A robot's thigh is split into two shells along an upright seam. Design the inner one. Datum: hip axis at the seam; the shell lies toward -x; y back, z up.

- Outer shell: M4 screws at (y, z) -70, -72; 70, -72; -61, -135; 50, -136; 19, -299. Dowels, 4 mm, at 40, -146 and 4, -298.
- Knee drive, 166 mm across, centred at z -39, with its mounting face at x -23 and its body beyond. Spigot 105.9 mm; eight M5 threads on a 120 mm circle, the first 15° above +y.
- Its crank sweeps 56 mm round that centre, from x -15 to the seam.
- Knee axis at z -360: bearing 40 x 12 mm, from x -13.5. The shank swings within 13 mm of the seam, 53 mm round the axis.
- A 9 mm thick rod on the seam joins crank and shank. It runs up to 48 mm in front of the axes and pushes or pulls 10 kN.
- Drive torque 225 N m; 5 kN at the bearing.
- 100 a year.

Drive and knee pull against each other with 10 kN, so one piece should hold the drive and one of the two knee bearings. The other bearing's half comes across the seam. I mill the shell from 7075 plate: first the seam side with its room and bearing seat, then the outside.

It is 23 mm deep. A 17 mm room leaves a 6 mm floor, which is also the wall that the drive is screwed to, and 2 mm of air behind the crank. A 106.05 mm hole centres the drive's spigot. Toward the knee the shell widens to 30 mm, because 13 mm for the shank and 12.5 mm for the bearing seat must still leave a 4.5 mm shoulder.

The rod comes out in front, so the shell is slotted there, 5.5 mm deep from the seam, which gives the rod 1 mm at its side. A 7 mm pillar crosses the slot in front of the rod. A long window lightens the beam. The threads near the drive stand in bosses left in the room, and two dowels align the shells.

The part in CadQuery (millimetres):

```python
"""Left inner thigh."""

import math
import cadquery as cq

FAR = 400  # a cut that runs right through

THIGH = 360
PRESS = 0.02
RETAINED = 0.03
LEAD_IN = 0.5
SUNK_HEAD = 2.24  # ISO 10642 head diameter, in thread diameters
GAP = 0.5

LEG_LIP = 6  # thickness of the link's wall in front of the mounting face
LEG_LIP_BORE = 106.05
LEG_MOUNTS = (8, 5, 120)  # count, thread, circle
MOUNT_CLEAR = 5.5

KNEE_DRIVE_Z, THIGH_TOP, KNEE_R = -39, 86, 35
THIGH_SIDE = [(0, KNEE_DRIVE_Z, THIGH_TOP), (0, -THIGH, KNEE_R), (433, -295, -400)]
THIGH_WINDOW = [(16, -168, 24), (11, -284, 9)]
THIGH_ROOM = [(0, KNEE_DRIVE_Z, THIGH_TOP - 4), (-22, -290, 20), (16, -168, -28)]
THIGH_INNER = 23
THIGH_EDGE = 4
KNEE_HALF, KNEE_FLARE, KNEE_GAP, KNEE_ROOM = 30, (-285, -320), 13, 55
KNEE_SLOT, KNEE_SLOT_SIDE = 5.5, [(-80, -230), (-80, -400), (-14, -400), (-14, -230)]
KNEE_BRIDGE = (-53, -302, 7, 11)  # across the slot, in front of the rod: y, z, diameter, and the half width of its ears
THIGH_BOSSES, THIGH_BOSS = [(-70, -72), (70, -72), (-61, -135)], 7
THIGH_SCREWS = [*THIGH_BOSSES, (50, -136), (19, -299)]
THIGH_DOWELS = [(40, -146), (4, -298)]
KNEE_CRANK_ANGLE = 127.5
KNEE_BEARING = (17, 40, 12)


def polar(radius, angle):
    return radius * math.cos(math.radians(angle)), radius * math.sin(math.radians(angle))


def belt(wheels):
    """A side view round circles (y, z, radius), anticlockwise; a negative radius is a hollow in the outline."""
    headings = [
        math.degrees(math.atan2(b[1] - a[1], b[0] - a[0]) + math.asin((a[2] - b[2]) / math.dist(a[:2], b[:2])))
        for a, b in zip(wheels, wheels[1:] + wheels[:1])
    ]
    side = cq.Workplane("YZ")
    for k, (u, v, radius) in enumerate(wheels):
        sweep = (headings[k] - headings[k - 1]) % 360 - 360 * (radius < 0)
        turn = [polar(radius, headings[k - 1] + sweep * share - 90) for share in (0, 0.5, 1)]
        start, middle, end = [(u + du, v + dv) for du, dv in turn]
        side = side.lineTo(*start) if k else side.moveTo(*start)
        side = side.threePointArc(middle, end)
    return side.close()


# the beam, flared toward the knee
flare = (
    cq.Workplane("XZ")
    .polyline([
        (0, 60),
        (-THIGH_INNER, 60),
        (-THIGH_INNER, KNEE_FLARE[0]),
        (-KNEE_HALF, KNEE_FLARE[1]),
        (-KNEE_HALF, -FAR),
        (0, -FAR),
    ])
    .close()
    .extrude(FAR, both=True)
    .edges(cq.selectors.NearestToPointSelector((-THIGH_INNER, 0, KNEE_FLARE[0])))
    .fillet(60)
    .edges(cq.selectors.NearestToPointSelector((-KNEE_HALF, 0, KNEE_FLARE[1])))
    .fillet(40)
)
thigh = (
    belt(THIGH_SIDE)
    .extrude(-KNEE_HALF)
    .intersect(flare)
    .edges("not(|X or |Y or >X)")
    .fillet(THIGH_EDGE)
)

# the ear of the bridge, blended into the beam's side
bridge_y, bridge_z, bridge, ears = KNEE_BRIDGE
ear = belt([(bridge_y, bridge_z, bridge / 2), (bridge_y + 20, bridge_z, 14)]).extrude(-ears)
ear = (
    belt(THIGH_SIDE)
    .extrude(-ears)
    .union(ear)
    .edges(cq.selectors.BoxSelector((-ears / 2 - 1, -50, -320), (-ears / 2 + 1, -40, -285)))
    .fillet(6)
)
thigh = thigh.union(ear)

thigh = thigh.cut(belt(THIGH_WINDOW).extrude(FAR, both=True))

# the room, as far as a cutter of radius 5.5 reaches
room_depth = THIGH_INNER - LEG_LIP
room = belt(THIGH_ROOM).extrude(-room_depth)
for y, z in THIGH_BOSSES:
    room = room.cut(belt([(y, z, THIGH_BOSS), (1.4 * y, z, THIGH_BOSS)]).extrude(-room_depth))
room = (
    room.faces(">X")
    .wires()
    .toPending()
    .offset2D(-5.5)
    .offset2D(5.5)
    .extrude(-room_depth, combine=False)
)
thigh = thigh.cut(room)

# the knee's fork and the rod's slot
thigh = thigh.cut(cq.Workplane("YZ").moveTo(0, -THIGH).circle(KNEE_ROOM).extrude(-KNEE_GAP))
slot = (
    cq.Workplane("YZ")
    .polyline(KNEE_SLOT_SIDE)
    .close()
    .extrude(-KNEE_SLOT)
    .edges(cq.selectors.NearestToPointSelector((-KNEE_SLOT / 2, -14, -230)))
    .fillet(8)
    .cut(cq.Workplane("YZ").moveTo(bridge_y, bridge_z).circle(bridge / 2).extrude(-KNEE_SLOT))
)
thigh = thigh.cut(slot)

# the knee bearing's seat, with a lead-in
thigh = (
    thigh.copyWorkplane(cq.Workplane("YZ", origin=(-KNEE_GAP, 0, -THIGH)))
    .cboreHole(KNEE_BEARING[1] - 7, KNEE_BEARING[1] + RETAINED, KNEE_BEARING[2] + GAP)
    .edges(cq.selectors.NearestToPointSelector((-KNEE_GAP, 0, -THIGH)))
    .chamfer(LEAD_IN)
)

# the wall that the knee drive is screwed to
count, thread, circle = LEG_MOUNTS
drive_wall = cq.Workplane("YZ", origin=(-room_depth, 0, KNEE_DRIVE_Z))
thigh = thigh.copyWorkplane(drive_wall).hole(LEG_LIP_BORE, LEG_LIP)
thigh = (
    thigh.copyWorkplane(drive_wall)
    .polarArray(circle / 2, KNEE_CRANK_ANGLE + 180 / count, 360, count)
    .cskHole(MOUNT_CLEAR, SUNK_HEAD * thread, 90, LEG_LIP)
)

# blind M4 threads, with the core hole drilled on past the tap, and dowel holes
seam = cq.Workplane("YZ")
thigh = thigh.copyWorkplane(seam).pushPoints(THIGH_SCREWS).cboreHole(3.3, 4, 11, 11 + 2 * 0.7)
thigh = thigh.copyWorkplane(seam).pushPoints(THIGH_DOWELS).hole(4 - PRESS, 9)

result = thigh
```
